This part holds the removable lever of a hand jack and turns its swing into the pump's stroke. Datum is the 8 mm pin through the plunger's eye, which is 12 mm thick. A second 8 mm pin, 22 mm behind and 2.5 mm above, joins two links that stand 18.3 mm apart, are 12 mm wide and run down from it to a fixed pin, 21.5 mm behind the datum and, at the bottom of the stroke, 75 mm below it. The lever is a 21 mm tube, pointing forward and level at the bottom of the stroke. It must enter to a stop, and its upswing must end at 52 degrees. The plunger takes 5.4 kN, the links 5.1 kN, and the hand 338 N at 332 mm in front of the datum. The pump barrel's top is 11 mm below the datum, and a tank wall stands 18 mm to one side. Outdoor use; 50,000 a year.

A tube, two cheeks and several stops sound like a weldment, but at 50,000 a year one folded blank is cheaper. I stamp it from 2.66 mm S355 in a progressive die, weld one seam and paint it.

The sheet wraps into a 22 mm bore, 66 mm long. Over that length the lever presses 338 × 361 / 66 = 1,850 N down at the mouth, so there the sheet closes underneath into a welded fin. Behind it the sheet runs down into two cheeks 12.5 mm apart, which take the plunger's eye between them and the links outside. The plunger's pin bears on them at 5,444 / (2 × 8 × 2.66) = 128 MPa.

Two fingers behind the tube stop the lever. Two ears, 10 mm wide, turn outward and land on the links' back edges to end the upswing. The cheeks reach 9.5 mm below the datum, 1.5 mm clear of the barrel.

CAD program (CadQuery, mm):

```python
"""Socket."""

from math import asin, cos, degrees, hypot, radians, sin
import cadquery as cq

LUG_Y = 21.5
LUG_Z = 20
SHEET = 2.66  # 12 gauge
PIN_HOLE = 8.3
PIN_Z = 95
ARM, ARM_RISE, SWING = 22, 2.5, 52  # from the plunger's pin to the links' upper pin, back and up; the lever's swing
LINK_W = 12
LINK_L = hypot(LUG_Y - ARM, PIN_Z + ARM_RISE - LUG_Z)
ARM_UP_Y = ARM * cos(radians(SWING)) + ARM_RISE * sin(radians(SWING))
LINK_LEAN = degrees(asin((LUG_Y - ARM_UP_Y) / LINK_L))  # at the top of the stroke, where it is greatest
SOCKET_BORE, SOCKET_RISE, SOCKET_FRONT, SOCKET_BACK, CHEEK_Z = 22, 24, -37, 29, -9.5
WRAP, NOSE_WRAP, BEND_R = 125, 150, 4  # degrees round from the top; under the mouth the sheet closes into a welded fin
NOSE_END, FIN_Z, FIN_RAKE, SLIT = -24, -7, 6, 3  # slits part fin, tabs and cheeks
TAB_Y, TAB_Z, TAB_ANGLE, TAB_FLAT = -9.5, 6, 35, 8  # the cheeks turn in toward the fin
FINGER_W, FINGER_Z = 5, 19  # two fingers behind the tube stop the lever
EAR_AT, EAR_W, EAR_FLAT = 20, 10, 3  # two ears land on the links' back edges and end the upstroke
CHEEK_GAP = 12.5


def path(start, heading, moves):
    """A line of lengths, and (radius, angle) for bends: x, y and heading at its start and at each move's middle and end."""
    x, y = start
    stations = [(x, y, heading)]
    for move in moves:
        for _ in range(2):
            if isinstance(move, tuple):
                radius, turn = move[0], move[1] / 2
                step = 2 * radius * sin(radians(abs(turn) / 2))
            else:
                step, turn = move / 2, 0
            x += step * cos(radians(heading + turn / 2))
            y += step * sin(radians(heading + turn / 2))
            heading += turn
            stations.append((x, y, heading))
    return stations


def strip(workplane, start, heading, moves, t):
    """The section of bent sheet, from its middle line."""
    stations = path(start, heading, moves)
    left, right = (
        [(x - d * sin(radians(a)), y + d * cos(radians(a))) for x, y, a in stations]
        for d in (t / 2, -t / 2)
    )
    section = workplane.moveTo(*right[0])
    for side, order in ((left, moves), (right[::-1], moves[::-1])):
        section = section.lineTo(*side[0])
        for move, middle, end in zip(order, side[1::2], side[2::2]):
            if isinstance(move, tuple):
                section = section.threePointArc(middle, end)
            else:
                section = section.lineTo(*end)
    return section.close()


TUBE_MID, BEND_MID, CHEEK_X = (SOCKET_BORE + SHEET) / 2, BEND_R + SHEET / 2, (CHEEK_GAP + SHEET) / 2


def flank(x, angle, *moves):
    """The moves, the flat that then leads to an upright wall at x, and the bend into that wall; also the z where it starts."""
    turn, top = (BEND_MID, angle - 90), (0, SOCKET_RISE + TUBE_MID)
    flat = (x - path(top, 0, [*moves, turn])[-1][0]) / cos(radians(angle))
    return [*moves, flat, turn], path(top, 0, [*moves, flat, turn])[-1][1]


CHEEK_MOVES, CHEEK_TOP = flank(CHEEK_X, WRAP, (TUBE_MID, -WRAP))
NOSE_MOVES, FIN_TOP = flank(SHEET / 2, NOSE_WRAP, *CHEEK_MOVES[:2], (BEND_MID, WRAP - NOSE_WRAP))
EAR_TILT = radians(SWING + LINK_LEAN - 90)
EAR_DOWN = cq.Vector(0, cos(EAR_TILT), sin(EAR_TILT))  # down the links, at the top of the stroke
EAR_ACROSS = cq.Vector(0, -sin(EAR_TILT), cos(EAR_TILT))
EAR = cq.Vector(0, ARM, ARM_RISE) + EAR_DOWN * EAR_AT + EAR_ACROSS * (LINK_W / 2)
FINGER_Y = SOCKET_BACK + SLIT

lip = TAB_Z + SLIT
hem_x = TUBE_MID * sin(radians(WRAP))  # where the round of the tube ends
hem_z = SOCKET_RISE + TUBE_MID * cos(radians(WRAP))

tube = strip(
    cq.Workplane("XZ", origin=(0, SOCKET_BACK, 0)),
    (-hem_x, hem_z), WRAP, [(TUBE_MID, -2 * WRAP)], SHEET,
).extrude(SOCKET_BACK - SOCKET_FRONT)


def skirt(front, back, moves):
    """The sheet below the round of the tube on one side, from front to back."""
    return strip(
        cq.Workplane("XZ", origin=(0, back, 0)), (hem_x, hem_z), -WRAP, moves, SHEET
    ).extrude(back - front)


rake = (
    cq.Workplane("YZ")
    .polyline([(SOCKET_FRONT, FIN_TOP), (SOCKET_FRONT, FIN_Z), (SOCKET_FRONT + FIN_RAKE, FIN_Z)])
    .close()
    .extrude(CHEEK_X, both=True)
)
nose = skirt(SOCKET_FRONT, NOSE_END, [*NOSE_MOVES[1:], FIN_TOP - FIN_Z]).cut(rake)
bridge = skirt(NOSE_END, NOSE_END + SLIT, [CHEEK_MOVES[1] / 2])
side = skirt(NOSE_END + SLIT, SOCKET_BACK, [*CHEEK_MOVES[1:], CHEEK_TOP - lip])

ear = [(p.y, p.z) for p in (EAR, EAR + EAR_ACROSS * EAR_W)]
cheek = (
    cq.Workplane("YZ", origin=(CHEEK_GAP / 2, 0, 0))
    .polyline([
        (TAB_Y, CHEEK_Z),
        (ARM, CHEEK_Z),
        *ear,
        (FINGER_Y + FINGER_W, FINGER_Z),
        (FINGER_Y, FINGER_Z),
        (FINGER_Y, lip),
        (TAB_Y + SLIT / 2, lip),
        (TAB_Y + SLIT / 2, TAB_Z),
        (TAB_Y, TAB_Z),
    ])
    .close()
    .pushPoints([(0, 0), (ARM, ARM_RISE)])
    .circle(PIN_HOLE / 2)
    .extrude(SHEET)
)
tab = strip(
    cq.Workplane("XY", origin=(0, 0, CHEEK_Z)),
    (CHEEK_X, TAB_Y), -90, [(BEND_MID, -TAB_ANGLE), TAB_FLAT], SHEET,
).extrude(TAB_Z - CHEEK_Z)
ear_flange = strip(
    cq.Workplane(cq.Plane(origin=EAR, xDir=EAR_DOWN, normal=EAR_ACROSS)),
    (0, -CHEEK_X), 0, [(BEND_MID, -90), EAR_FLAT], SHEET,
).extrude(EAR_W)

half = nose.union(bridge).union(side).union(cheek).union(tab).union(ear_flange)

result = tube.union(half).union(half.mirror("YZ"))
```
